- Moving half of a drone's arm hinge; it holds the arm tube. The arm folds 85° down. 1,600 a year.
- Datum: arm axis, x outward from the fork's end face, z up.
- Tube: 25 mm outside, starting at x = 4, with a 3.1 mm hole on top at x = 40 that sets its angle.
- Fork: cheeks 24 mm apart, pivot across at x = 6, z = -17.5, turning in two bushes of 7 mm outside diameter. Below the arm, its end face is also the stop for the folded arm.
- Latch: a 5 mm cross pin at x = -11, z = 3, sprung upward, which can be pushed down 4.5 mm.
- A hub plate covers the fork up to x = 0, with its underside at z = 18.
- Cables enter through an 11 mm bushing centred at z = 5.2.
- Thrust lifts the arm with 30.6 N m about the pivot, up to 1,750 N on the pivot. The latch sees about 210 N.
- Outdoors, in spray mist.

Thrust should close this hinge, so the flat end at x = 0 bears on the fork's cheeks and the latch takes only the arm's weight. I mill it in one piece and anodise it. 7075-T6 gives reserve at the pivot, where only 2 mm of metal lies inboard of the bush: 1,750 N shears that at about 21 MPa.

The tube sits 45 mm deep in a 4 mm wall. A 1.5 mm slit runs along the underside, and an M4 screw through the 22 mm keel pinches it shut. An M3 screw on top enters the tube's hole. Two hooks, 4.7 mm thick, reach 18 mm inward. Their sloped noses push the pin down, and it springs up into their slots. Their upper corners are cut off so that they swing out under the plate with 0.8 mm to spare; square corners would strike it. The keel's sole is angled to lie flat on the stop at 85°.

CAD program (CadQuery, mm):

```python
"""Hinge sleeve."""

import math
import cadquery as cq

CLEAR = {3: 3.4, 4: 4.5, 5: 5.5, 6: 6.6}  # ISO 273 clearance holes
LEAD_IN = 0.4
PIVOT_X = 6
PIVOT_Z = -17.5
LUG_R = 5.5
FOLD = 85
LATCH_X = -11
LATCH_Z = 3
LATCH_D = 5
LATCH_TRAVEL = 4.5
LATCH_WAY = LATCH_D + 0.1
SLEEVE_R, SLEEVE_L, SLEEVE_WALL, SLEEVE_FLAT = 16.5, 49, 4, -11
KEEL_W, SLIT = 22, 1.5
HOOK_L, HOOK_Y, HOOK_Z = 18, (7, 11.7), (0.5, 11.5)
SLEEVE_WAY_D, SLEEVE_WAY_Z = 11, 5.2  # the harness passes over the latch pin
PINCH_AT, LOCATOR_X, SPOT_D, SPOT_DEPTH = (22, -18.5), 40, 6, 0.4
BUSH_D = 7
TUBE_D = 25


def polar(radius, angle):
    return radius * math.cos(math.radians(angle)), radius * math.sin(math.radians(angle))


def lug_point(angle):
    x, z = polar(LUG_R, angle)
    return PIVOT_X + x, PIVOT_Z + z


def keel_point(along):
    """On the keel's sole, which lies flat on the fork's end face when the arm is folded."""
    c, s = polar(1, FOLD - 90)
    return PIVOT_X + along * c + PIVOT_X * s, PIVOT_Z + along * s - PIVOT_X * c


heel, low, high = keel_point(2.5), *HOOK_Z
tangent = lug_point(-105)
flat_y = math.sqrt(SLEEVE_R**2 - SLEEVE_FLAT**2)

sleeve = (
    cq.Workplane("YZ")
    .moveTo(-flat_y, SLEEVE_FLAT)
    .threePointArc((0, SLEEVE_R), (flat_y, SLEEVE_FLAT))
    .close()
    .extrude(SLEEVE_L)
)
keel = (
    cq.Workplane("XZ")
    .moveTo(*tangent)
    .lineTo(*heel)
    .lineTo(*keel_point(22))
    .lineTo(SLEEVE_L - 7, -SLEEVE_R)
    .lineTo(SLEEVE_L, -SLEEVE_R)
    .lineTo(SLEEVE_L, SLEEVE_FLAT)
    .lineTo(PIVOT_X - LUG_R, SLEEVE_FLAT)
    .lineTo(PIVOT_X - LUG_R, PIVOT_Z)
    .threePointArc(lug_point(-142.5), tangent)
    .close()
    .extrude(KEEL_W / 2, both=True)
)
sleeve = sleeve.union(keel)

# Two hooks come down over the latch pin, push it aside and let it spring into their slots
for start in (HOOK_Y[0], -HOOK_Y[1]):
    hook = (
        cq.Workplane("XZ")
        .workplane(offset=start)
        .polyline([(0, low), (0, high), (4 - HOOK_L, high), (-HOOK_L, high - 3.5), (-HOOK_L, low + 2.5), (2.5 - HOOK_L, low)])
        .close()
        .extrude(HOOK_Y[1] - HOOK_Y[0])
    )
    sleeve = sleeve.union(hook)
latch_slots = (
    cq.Workplane("XZ")
    .center(LATCH_X, LATCH_Z - LATCH_TRAVEL / 2)
    .slot2D(LATCH_TRAVEL + LATCH_WAY, LATCH_WAY, 90)
    .extrude(SLEEVE_R, both=True)
)
sleeve = sleeve.cut(latch_slots)

mouth = cq.Workplane("YZ", origin=(SLEEVE_L, 0, 0))
sleeve = (
    sleeve.copyWorkplane(mouth)
    .pushPoints([(0, 0)])
    .hole(TUBE_D, SLEEVE_L - SLEEVE_WALL)
    .faces(">X")
    .edges(cq.selectors.RadiusNthSelector(0))
    .chamfer(LEAD_IN)
)
sleeve = sleeve.copyWorkplane(mouth).pushPoints([(0, SLEEVE_WAY_Z)]).hole(SLEEVE_WAY_D, SLEEVE_L)

slit = cq.Workplane("XY", origin=(0, 0, SLEEVE_WAY_Z)).rect(3 * SLEEVE_L, SLIT).extrude(-3 * SLEEVE_R)
sleeve = sleeve.cut(slit)

keel_side = cq.Workplane("ZX", origin=(0, KEEL_W / 2, 0))
sleeve = sleeve.copyWorkplane(keel_side).pushPoints([(PIVOT_Z, PIVOT_X)]).hole(BUSH_D, KEEL_W)
sleeve = (
    sleeve.copyWorkplane(keel_side)
    .pushPoints([(PINCH_AT[1], PINCH_AT[0])])
    .cboreHole(4, CLEAR[4], KEEL_W / 2, KEEL_W)
)
sleeve = (
    sleeve.copyWorkplane(cq.Workplane("XY", origin=(0, 0, SLEEVE_R)))
    .pushPoints([(LOCATOR_X, 0)])
    .cboreHole(3, SPOT_D, SPOT_DEPTH, SLEEVE_R)
)

result = sleeve
```
